On this small robot both front wheels share a carrier that rocks 4 degrees each way about a lengthwise axis, 11 mm above the carrier's top face. Design the flat carrier. Dimensions in mm from the robot's centre, X forward, Y left.

- Two drive brackets: M4 screws at X 117 ±12, Y ±45 and ±61; 3 mm dowels at X 117 ±12, Y ±53. Their outer faces are at Y ±73.5.
- Rocker block, which turns on the pivot, 32 wide: M4 screws at X 117 ±7, Y ±12; dowels at X 117, Y ±12.
- The fixed floor plate lies at the same height. Its nose is 52 wide and ends at X 98; the rest ends at X 68.
- Screwdrivers pass upward at X 140, Y ±72.
- The body's front wall has its inner face at X 163 and needs backing in a bump.
- Worst load: 60 N on one wheel, at Y 96.5, with the rocking on its stop.
- 1,000 a year.

The plate works as a beam from wheel to wheel, held in the middle by the rocker block. Beside the block it is narrowest, 50 mm from X 102 to 152. There 60 N × 80.5 mm = 4,830 N·mm acts on 50 × 3²/6 = 75 mm³, or 64 MPa. Laser-cut 3 mm DC01 steel, painted, carries that easily.

A mouth 60 wide takes the fixed plate's nose with 4 mm on each side and ahead. Rocking moves the plate about 1 mm sideways, so they never touch.

The front corners are cut back to X 136, which leaves the screwdrivers a way past. In the middle a 20 mm nose reaches X 160, 3 mm behind the front wall: clear in normal use, but there to stop the wall when it is pushed in.

The dowel holes are reamed to 2.97 so that the dowels press in. Screw holes are 4.5, and a 9 mm hole lies between each bracket's dowels.

The part in OpenSCAD (millimetres):

```openscad
// Rocker plate.

$fn = 96;

WHEELBASE = 234;
AXLE_X = WHEELBASE / 2;
M4_CLEAR = 4.5;
PLATE_T = 3;
PLATE_Y = 73.5;  // outer face of the motor brackets
ROCKER_OUTLINE = [[160, 10], [152, 10], [152, 36], [136, 52], [136, PLATE_Y], [76, PLATE_Y], [76, 30], [102, 30]];  // left half; its nose backs the front wall, and a driver passes it to the deck's posts
PLATE_CORNER = 4;
BRACKET_SCREWS = [for (x = [-12, 12], y = [45, 61]) [x, y]];  // from the axle and the centre line
BRACKET_EYE = [53, 9];  // from the centre line, diameter
DOWEL_PITCH = 24;
DOWEL_SEATS = [2.97, 3.03];  // reamed: pressed into the plates, sliding in brackets and blocks
PIVOT_GAP = 6;  // between the pivot block, fixed on the floor plate, and the rocker block on this one
PIVOT_X = 100;  // middle of that gap
ROCKER_BLOCK_L = 28;
BLOCK_SCREW_PITCH = [14, 24];
SIDES = [-1, 1];
eps = 0.01;

function both_halves(half) =
    concat(half, [for (i = [len(half) - 1 : -1 : 0]) [half[i][0], -half[i][1]]]);

function bracket_screws() =
    [for (s = SIDES, p = BRACKET_SCREWS) [AXLE_X + p[0], s * p[1]]];

ROCKER_BLOCK_X = PIVOT_X + (PIVOT_GAP + ROCKER_BLOCK_L) / 2;
BLOCK_SCREWS = [for (u = SIDES, v = SIDES) [u * BLOCK_SCREW_PITCH[0] / 2, v * BLOCK_SCREW_PITCH[1] / 2]];
ROCKER_BLOCK_SCREWS = [for (p = BLOCK_SCREWS) [ROCKER_BLOCK_X + p[0], p[1]]];
BRACKET_DOWELS = [for (s = SIDES) [s * DOWEL_PITCH / 2, BRACKET_EYE[0] - PLATE_Y]];
BLOCK_DOWELS = [for (s = SIDES) [0, s * DOWEL_PITCH / 2]];
ROCKER_DOWELS = concat(
    [for (s = SIDES, p = BRACKET_DOWELS) [AXLE_X + p[0], s * (PLATE_Y + p[1])]],
    [for (p = BLOCK_DOWELS) [ROCKER_BLOCK_X + p[0], p[1]]]
);

// Round holes of one diameter, through the plate.
module holes(diameter, places) {
    for (p = places)
        translate([p[0], p[1], -eps])
            cylinder(d = diameter, h = PLATE_T + 2 * eps);
}

module outline() {
    offset(r = -PLATE_CORNER) offset(delta = PLATE_CORNER)  // inner corners
        offset(r = PLATE_CORNER) offset(delta = -PLATE_CORNER)  // outer corners
            polygon(both_halves(ROCKER_OUTLINE));
}

module plate() {
    difference() {
        linear_extrude(height = PLATE_T) outline();
        holes(M4_CLEAR, concat(bracket_screws(), ROCKER_BLOCK_SCREWS));
        holes(DOWEL_SEATS[0], ROCKER_DOWELS);
        holes(BRACKET_EYE[1], [for (s = SIDES) [AXLE_X, s * BRACKET_EYE[0]]]);
    }
}

plate();
```
